Each side motor of a model submarine sits in a pod beside the hull, and this piece joins the two. Two are needed.

Take z = 0 at the hull's seat, z outward. The hull has a round hole, 5.3 mm across and 1.5 mm deep, which goes on to 4 mm depth between two flats 3.8 mm apart, one above the other. The pod's flat face lies at z = 4.7 and is 5.6 mm high at its thickest. In it is a pocket 7.3 mm fore and aft, 3.8 mm high and 2.6 mm deep, with 0.6 mm corners.

Two wires of 0.5 mm must pass from hull to pod, and are sealed in place against 0.5 m of water. Thrust is 0.1 N at z = 11.2. The motor must point level, since the angle set here stays for good.

Thrust brings only 0.1 × 11.2 = 1.1 N·mm, so strength doesn't size this piece. The wires, the bond and the angle do.

It is printed in PA12 powder, since it is round at one end and flat at the other, and painted with epoxy to close the pores. Both ends stay bare for the glue.

The 5 mm shank has two flats, 3.6 mm apart, at its inner end. A tongue of 3.6 x 7 mm enters the pod. Each has 0.2 mm of play across its flats, which adds up to about 5°, so the pod must be sighted level while the epoxy sets.

A 2 mm bore runs right through: room for both wires with epoxy round them. An oval foot, 9 x 5.2 mm and 0.8 mm thick, backs the pod's face and widens the bond. Both ends have 0.3 mm chamfers.

The model, in OpenSCAD:

```openscad
// Pod stub. Along z from the hull's seat, with its y fore and aft: flats in the hull, a foot on the pylon and a tongue in it.

$fn = 96;
eps = 0.01;

SLIDE = 0.4;
KEY_PLAY = 0.2;  // across the flats and keys that clock a glued piece
SIDES = [0, 180];  // the upper and the lower flat, along x
POTTING_D = 2;
POD_Y = 31.5;
PYLON_H = 6.5;
PYLON_T = 5.6;
STUB_D = 5;
STUB_SEAT_Y = 20.3;
// its oval foot on the pylon
STUB_FOOT_L = 9;
STUB_FOOT_T = 0.8;
STUB_BORE = POTTING_D;
STUB_IN_HULL = 4;
STUB_IN_POD = 2.5;
STUB_LEAD_IN = 0.3;
// two flats in the hull and a tongue in the pylon set the thrust line
STUB_FLATS = 3.6;
STUB_FLATS_L = 2.5;
TONGUE_L = 7;
TONGUE_R = 0.6;
STUB_L = POD_Y - PYLON_H - STUB_SEAT_Y;

// One flat on the +x side, with the lead-in at its lower end
module flat_cutter() {
    x = STUB_FLATS / 2;
    top = STUB_FLATS_L + KEY_PLAY;
    rotate([90, 0, 0])
        linear_extrude(STUB_D + 2 * eps, center = true)
            polygon([
                [x - STUB_LEAD_IN - eps, -eps],
                [STUB_D, -eps],
                [STUB_D, top],
                [x, top],
                [x, STUB_LEAD_IN]
            ]);
}

module shank() {
    r = STUB_D / 2;
    h = STUB_IN_HULL + STUB_L;
    translate([0, 0, -STUB_IN_HULL])
        difference() {
            rotate_extrude()
                polygon([
                    [0, 0],
                    [r - STUB_LEAD_IN, 0],
                    [r, STUB_LEAD_IN],
                    [r, h],
                    [0, h]
                ]);
            for (side = SIDES)
                rotate(side) flat_cutter();
        }
}

module foot() {
    w = PYLON_T - SLIDE;
    translate([0, 0, STUB_L - STUB_FOOT_T])
        linear_extrude(STUB_FOOT_T)
            hull()
                for (y = [-1, 1])
                    translate([0, y * (STUB_FOOT_L - w) / 2]) circle(d = w);
}

module tongue() {
    root = STUB_FOOT_T / 2;  // sunk into the foot
    straight = root + STUB_IN_POD - STUB_LEAD_IN;
    translate([0, 0, STUB_L - root])
        hull()
            for (x = [-1, 1], y = [-1, 1])
                translate([x * (STUB_FLATS / 2 - TONGUE_R), y * (TONGUE_L / 2 - TONGUE_R), 0]) {
                    cylinder(h = straight, r = TONGUE_R);
                    translate([0, 0, straight])
                        cylinder(h = STUB_LEAD_IN, r1 = TONGUE_R, r2 = TONGUE_R - STUB_LEAD_IN);
                }
}

difference() {
    union() {
        shank();
        foot();
        tongue();
    }
    translate([0, 0, -STUB_IN_HULL - eps])
        cylinder(h = STUB_IN_HULL + STUB_L + STUB_IN_POD + 2 * eps, d = STUB_BORE);
}
```
